The front of each imitation track on a toy robot needs something to roll on, as the moulded cleats stay 4.1 mm off the floor. Its axis is 8 mm above the floor. The track's two halves close on a plane square to that axis; from this plane, each has a 3.25 mm blind bore, 7.8 mm deep, and a clear space 2.05 mm wide and 17.2 mm across.

At the 400 g limit each side carries about 0.8 N here. The robot runs at 0.33 m/s over hard floors and carpet edges. It also spins on the spot, which drags this piece sideways, and there will be no grease. Yearly need: 200,000.

Sideways drag decides the material: a soft tread would grip and resist every spin. I use bare acetal, which slides on the floor and runs dry in the plastic bores.

With the axis 8 mm up, the tread is 16 mm across. It is 3.6 mm wide, which leaves 0.25 mm on each side of the space, and its edges are bevelled by 0.6 mm.

The 3 mm trunnions are moulded in one piece with the disc, so there is no steel pin to fit; the roller is simply laid in one half before the other closes. Each is 3.5 mm long and ends 5.3 mm from the middle plane, well short of the bore's floor. The faces beside the hub locate it sideways.

Between hub and rim the disc is dished to a 1.6 mm web, which avoids a thick lump that would sink. The injection gate is on one trunnion's end, where a small mark touches nothing.

The model, in CadQuery:

```python
"""Roller."""

import cadquery as cq

ROLLER_D, ROLLER_W, ROLLER_EDGE, ROLLER_PIN_D, ROLLER_PIN_L = 16, 3.6, 0.6, 3, 3.5


def turned(profile):
    """A solid of revolution from corners (radius, place along the axis)."""
    return cq.Workplane("XZ").polyline(profile).close().revolve(360, (0, 0, 0), (0, 1, 0))


def make_roller():
    r, half, pin, end = ROLLER_D / 2, ROLLER_W / 2, ROLLER_PIN_D / 2, ROLLER_W / 2 + ROLLER_PIN_L
    side = [
        (r, half - ROLLER_EDGE),
        (r - ROLLER_EDGE, half),
        (r - 1.6, half),
        (r - 1.9, 0.8),
        (3, 0.8),
        (2.7, half),
        (pin, half),
        (pin, end - 0.3),
        (pin - 0.3, end),
        (0, end),
    ]
    return turned(side + [(u, -h) for u, h in side[::-1]])


result = make_roller()
```
